The front electronics of a 2 kg tabletop robot need a removable cover that survives the robot falling on its face. Dimensions in mm, from the point midway between the hip axes: x sideways, forward, and height.
1. It fixes to the outer faces of two side walls, at x ±54.2, with M2 threads 14 forward at heights 51.5 and 82.
2. Circuit boards reach x ±42.5 and 27 forward. Their leads reach 39 forward within x ±28.
3. A microphone lies at x -7.5, height 54, and a loudspeaker at x 0, height 24.5. Both must work with the cover on.
4. At each side a filler strip ends 10.7 forward; round the shoulder axis, at height 71, it has a ring of 13.5 radius.
5. The arms' brackets turn just outside x ±59.5, and the head turns above height 91.5.
6. 500 a year.

Five flat facets enclose this space with four 45 degree bends, which a brake makes from one laser-cut blank of 1.2 mm 5052-H32. A drawn shell would need a press tool that 500 a year can't repay.

The front face lies 41 mm forward, so its inside clears the leads by 0.8 mm. Slanted facets, 15 mm by 15 mm, lead back to sides that lie flat on the walls. There the cover is 110.8 mm wide; with its screw heads it stays 2.5 mm inside the arms' brackets.

Two M2 screws a side hold it, in 2.6 mm holes that take up the scatter of four bends. The side edges stop 0.3 mm short of the filler strip and curve round its ring at a radius of 13.8 mm. A lightning-shaped opening lies over the microphone and lets the sound out. The top edge is 90 mm high, under the head, with a shallow V for a collar.

The model, in build123d:

```python
"""Chest cover."""

import math
from build123d import *

SHEET = 1.2  # the inside bend radius is one thickness
BEND = 2 * SHEET  # outside radius of a bend
M2_WIDE = 2.6
HORN_D = 20
SHOULDER_Z = 71
SIDE_X = 53  # inner face of the side walls, which are one SHEET thick
BRACE_W = 21.4
BRACE_RING = HORN_D + 7
COVER_HALF, COVER_EDGE, COVER_TOP, COVER_SIDE_Z = SIDE_X + 2 * SHEET, 11, 90, 44
FACET = 15  # each slanted facet runs so far in x and in y
COVER_SCREWS = [(14, 82), (14, 51.5)]
CHEST_Y, CHEST_FOLD_Z, CHEST_BOTTOM, CHEST_CHIN, COLLAR_NOTCH = 41, 21.5, 9, 34.3, (31, 6)
LIGHTNING = [(0, 49.7), (5.2, 58.2), (10.5, 55.3), (19, 64.2), (10.8, 49.2), (6.8, 52.2), (1.8, 47.4), (5.9, 39.1), (0, 44.7)]
RIGHT, LEFT = -1, 1
THROUGH = 200


def both(points):
    """The points, and their mirror images about the first axis's zero in reverse order."""
    return [*points, *[(-p[0], *p[1:]) for p in reversed(points) if p[0]]]


def outline(corners):
    """A polygon of (u, v) or (u, v, corner radius)."""
    area = sum(a[0] * b[1] - a[1] * b[0] for a, b in zip(corners, [*corners[1:], corners[0]]))
    with BuildSketch() as shape:
        Polygon(*[c[:2] for c in (corners if area > 0 else corners[::-1])], align=None)
        for corner in corners:
            if len(corner) > 2 and corner[2]:
                fillet(shape.vertices().sort_by_distance((*corner[:2], 0))[0], corner[2])
    return shape.sketch


def bent(points, t=SHEET):
    """Section of a sheet whose outer skin follows the points, bent one way with an inside radius of t."""
    skin = [Vector(*p) for p in points]
    ways = [(b - a).normalized() for a, b in zip(skin, skin[1:])]
    inward = [Vector(0, 0, math.copysign(1, ways[0].cross(ways[1]).Z)).cross(w) for w in ways]
    inner = [p + (a + b) * (t / (1 + a.dot(b))) for p, a, b in zip(skin, [inward[0], *inward], [*inward, inward[-1]])]
    radii = [0, *[t] * (len(skin) - 2), 0]
    return outline([*[(p.X, p.Y, 2 * r) for p, r in zip(skin, radii)], *[(p.X, p.Y, r) for p, r in zip(inner[::-1], radii)]])


def circles(centres, d):
    with BuildSketch() as shape:
        with Locations(*centres):
            Circle(d / 2)
    return shape.sketch


def setback(angle):
    """From the outer corner of a bend to where its flat begins."""
    return BEND * math.tan(math.radians(angle / 2))


def faceted_cover(depth, fold_z, chin, bottom):
    """The bent sheet, with forward as -y: a face at y = -depth, two slanted facets that taper downward, and two sides."""
    fold, back = COVER_HALF - FACET, setback(45)
    slant = FACET * math.sqrt(2) - back
    with BuildPart() as cover:
        with BuildSketch(Plane.XY.offset(bottom)):
            add(bent(both([(COVER_HALF, -COVER_EDGE), (COVER_HALF, FACET - depth), (fold, -depth)])))
        extrude(amount=COVER_TOP - bottom)
        with BuildSketch(Plane.YZ):
            add(circles([(0, SHOULDER_Z)], BRACE_RING + 2 * COVER_EDGE - BRACE_W))
        extrude(amount=COVER_HALF, both=True, mode=Mode.SUBTRACT)
        for s in (RIGHT, LEFT):
            with BuildSketch(Plane(origin=(s * fold, -depth, 0), x_dir=(s, 1, 0), z_dir=(1, -s, 0))):
                add(outline([(back, 0), (back, fold_z), (slant, COVER_SIDE_Z), (THROUGH, COVER_SIDE_Z), (THROUGH, 0)]))
            extrude(amount=depth, both=True, mode=Mode.SUBTRACT)
            with BuildSketch(Plane.XZ):
                add(outline([(s * chin, 0), (s * chin, bottom), (s * (fold - back), fold_z), (s * THROUGH, fold_z), (s * THROUGH, 0)]))
            extrude(amount=THROUGH, mode=Mode.SUBTRACT)
    return cover.part


with BuildPart() as cover:
    add(faceted_cover(CHEST_Y, CHEST_FOLD_Z, CHEST_CHIN, CHEST_BOTTOM))
    with BuildSketch(Plane.YZ):
        add(circles([(-y, z) for y, z in COVER_SCREWS], M2_WIDE))
    extrude(amount=COVER_HALF, both=True, mode=Mode.SUBTRACT)
    with BuildSketch(Plane.XZ):
        add(outline(both([(0, COVER_TOP - COLLAR_NOTCH[1]), (COLLAR_NOTCH[0], COVER_TOP)])))
        add(outline(both(LIGHTNING)))  # the sound opening
    extrude(amount=CHEST_Y, mode=Mode.SUBTRACT)

result = cover.part
```
